Ropes and a stop pin turn in the open where a robot's upper arm leaves its shoulder, and students stand beside it. We need a cover, ten a year. z runs along the arm from the shoulder's centre; x is the axis on which the shoulder pitches.

- It sits on a round carrier, 126 mm across, that ends at z 22 and has an M3 thread on each of its ±y sides at z 12.
- It must clear what lies inside: radius 58 up to z 42, 57.5 up to z 52, 56.5 up to z 57 and 52 at z 86.
- Two pulleys of 84 mm radius turn on the x axis. They start 42.4 mm each side of the middle.
- Fixed guards stand 55 mm each side of the middle.
- The far end, near z 145, takes a closing ring of 89.8 mm outside diameter round the arm's 80 mm tube.
- It carries no load but a hand's push.

The shape is a curved bell with two large bites out of its sides. A mould makes no sense for ten a year, and sheet would need several joints, so I have it sintered from nylon powder in one piece.

It tapers from 66 mm radius at the carrier to 52.5 near the tube, with a wall of about 2.5 mm, and follows the moving parts with roughly 1 mm to spare. Both sides are cut back to 41 mm from the middle, which leaves 1.4 mm to the pulleys.

At the end a collar of 54 mm radius stiffens the rim and passes the guards by 1 mm. The round bell alone would not: where the bites end, at z 92, its radius is 54.6 mm, which would leave only 0.4 mm. Sintered nylon strays by about 0.3 mm, and the guards are made of it too, so the two might rub. The bell is therefore cut flat there at 54 mm each side of the middle; that gives 1 mm and leaves 1.8 mm of wall. The collar's inner lip, 90 mm across, takes the closing ring. Two M3 screws hold the hood, with flats sunk for their heads. Two rows of four small bumps run along its back.

CAD program (FreeCAD, mm):

```python
"""Shoulder hood."""

import math
import FreeCAD as App
import Part
from FreeCAD import Vector


def ring(circle, count, start=0):
    """Points on a bolt circle."""
    return [(circle / 2 * math.cos(a), circle / 2 * math.sin(a)) for a in (math.radians(start + 360 * k / count) for k in range(count))]


SIDES = (-1, 1)
CLEAR = {3: 3.4, 4: 4.5, 5: 5.5, 6: 6.6, 8: 9, 10: 11}
CARRIER_D = 126
HOOD_SCREWS = (-9, 12)
COVER_R = 90
HOOD_PIPS, PIP_ANGLE = [(64, 35), (61.4, 50), (58.7, 65), (56.2, 80)], 10  # radius, z: two rows along the hood's back
THROUGH_PIP = (-1, 65)  # side, z: the one pip that shows inside the hood


def x_cylinder(d, length, x):
    """A cylinder along the x axis, from x upwards."""
    cylinder = Part.makeCylinder(d / 2, length)
    cylinder.Placement = App.Placement(Vector(x, 0, 0), App.Rotation(Vector(1, 1, 1), 120))
    return cylinder


def pip(r, z, side):
    """A ball on the hood's back, cut off flat within the wall unless it goes through."""
    x, y = ring(2 * r - 1, 1, 90 + side * PIP_ANGLE)[0]
    if (side, z) == THROUGH_PIP:
        return Part.makeSphere(2, Vector(x, y, z))
    return Part.makeSphere(2, Vector(x, y, z), Vector(x, y, 0), -30, 90, 360)


def hood(outside, inside, screw_z, pips=()):
    """A shell round the arm's axis, z, cut back on both sides to clear the two pulleys on the x axis."""
    curve = Part.BSplineCurve()
    curve.interpolate([Vector(r, 0, z) for r, z in outside])
    back = Part.makePolygon([Vector(r, 0, z) for r, z in [outside[-1], *inside, outside[0]]])
    profile = Part.Face(Part.Wire([curve.toShape(), *back.Edges]))
    shell = profile.revolve(Vector(0, 0, 0), Vector(0, 0, 1), 360)
    for r, z in pips:
        shell = shell.fuse([pip(r, z, side) for side in SIDES]).removeSplitter()
    for side in SIDES:
        shell = shell.cut(x_cylinder(2 * COVER_R + 4, 40, side * 61 - 20)).removeSplitter()
        shell = shell.cut(x_cylinder(220, 20, side * 64 - 10)).removeSplitter()  # a flat that passes the guards; it ends short of the collar
    shell = shell.cut(Part.makeCylinder(CLEAR[3] / 2, 140, Vector(0, -70, screw_z), Vector(0, 1, 0)))
    heads = [Part.makeCylinder(7 / 2, 3, Vector(x, y, screw_z), Vector(x, y, 0)) for x, y in ring(CARRIER_D + 5, 2, 90)]
    return shell.cut(heads).removeSplitter()


seat = CARRIER_D / 2 + 0.1
collar = [(54, 129), (54, 142), (51, 145), (45, 145), (45, 142), (50, 142)]

result = hood([(66, 2), (65.9, 12), (65.4, 24), (60.5, 55), (54.6, 92), (52.5, 127)], [*collar, (50, 127), (52.2, 92), (58.4, 52), (seat, 23), (seat, 2)], HOOD_SCREWS[1], HOOD_PIPS)
Part.show(result)
```
